Behind the connector box of a robot's base is a window, 72 mm wide and from 78 to 196 mm above the floor. One piece has to close it and carry the electrics. x is from the centre line, heights from the floor.

- Base: M4 threads at x ±42, heights 90 and 180.
- Encoder board: 72 × 52 mm, holes for M3 at x ±32, heights 149 and 193, with space beneath it.
- Cable grommet: 66 × 12 mm, round-ended, at height 136.
- Power socket: body 56 × 16 mm at height 116, passing through; M3 screws at x ±33.
- Battery pack: at height 91, M3 screws at x ±33, changed from the box's side with no access behind.
- Room: x ±51, heights 73.5 to 204.
- Dry, indoors. 500 needed yearly.

Everything lies in one plane, so a flat plate does the job. Laser cutting makes all its openings in one go, with no tool to pay for.

I choose 5052 aluminium, 2.66 mm thick. It needs no paint in a dry box, and it is soft enough for self-clinching posts, which press into four 4.2 mm holes and hold the board off the plate. The gauge also gives an M3 thread five turns. The battery and socket screws therefore go into four tapped holes, and nobody has to hold a nut behind the plate.

The plate is 96 mm wide and reaches from 76 to 200 mm. It overlaps the window by 12 mm at each side, 2 mm below and 4 mm above, and stays 2.5 mm clear of the lower limit. The socket opening is 57 × 17 mm, half a millimetre free all round. The grommet slot is cut to its 66 × 12 mm size, so that the rubber grips.

The part in CadQuery (millimetres):

```python
"""Board carrier, drawn lying flat: x from the centre line, y the height above the floor, z = 0 the face against the base."""

import cadquery as cq

CLEARANCE = {3: 3.4, 4: 4.5, 5: 5.5, 6: 6.6, 8: 9, 10: 11}
SHEET = 2.66
POWER_INLET_Z = 116
CARRIER_WIDE = 96
CARRIER_Z = (76, 200)
CARRIER_SCREWS = ((84, 90), (0, 135))
BOARD_Z = 171
BOARD_HOLES = (64, 44)
ENTRY_Z = 136
ENTRY = (66, 12)
POWER_SOCKET = (56, 16, 16, 8)
BATTERY_Z = 91
EAR_SCREWS = 66


def span(length, middle=0):
    return middle - length / 2, middle + length / 2


def grid(size, centre=(0, 0)):
    return [(x, y) for x in span(size[0], centre[0]) for y in span(size[1], centre[1])]


STANDOFF = 4.2
BOARD_POSTS = grid(BOARD_HOLES, (0, BOARD_Z))
BATTERY_BOLTS, POWER_BOLTS = ([(u, z) for u in span(EAR_SCREWS)] for z in (BATTERY_Z, POWER_INLET_Z))

power_window = (
    cq.Workplane("XY", origin=(0, POWER_INLET_Z, 0))
    .rect(POWER_SOCKET[0] + 1, POWER_SOCKET[1] + 1)
    .extrude(SHEET)
    .edges("|Z")
    .fillet(1.5)
)

plate = (
    cq.Workplane("XY", origin=(0, sum(CARRIER_Z) / 2, 0))
    .rect(CARRIER_WIDE, CARRIER_Z[1] - CARRIER_Z[0])
    .extrude(SHEET)
    .edges("|Z")
    .fillet(14)
    .faces(">Z")
    .workplane(origin=(0, 0, SHEET))
    .pushPoints(grid(*CARRIER_SCREWS))
    .hole(CLEARANCE[4])
    .pushPoints(BOARD_POSTS)
    .hole(STANDOFF)
    .pushPoints(BATTERY_BOLTS + POWER_BOLTS)
    .hole(3)
    .pushPoints([(0, ENTRY_Z)])
    .slot2D(*ENTRY)
    .cutThruAll()
    .cut(power_window)
)

result = plate
```
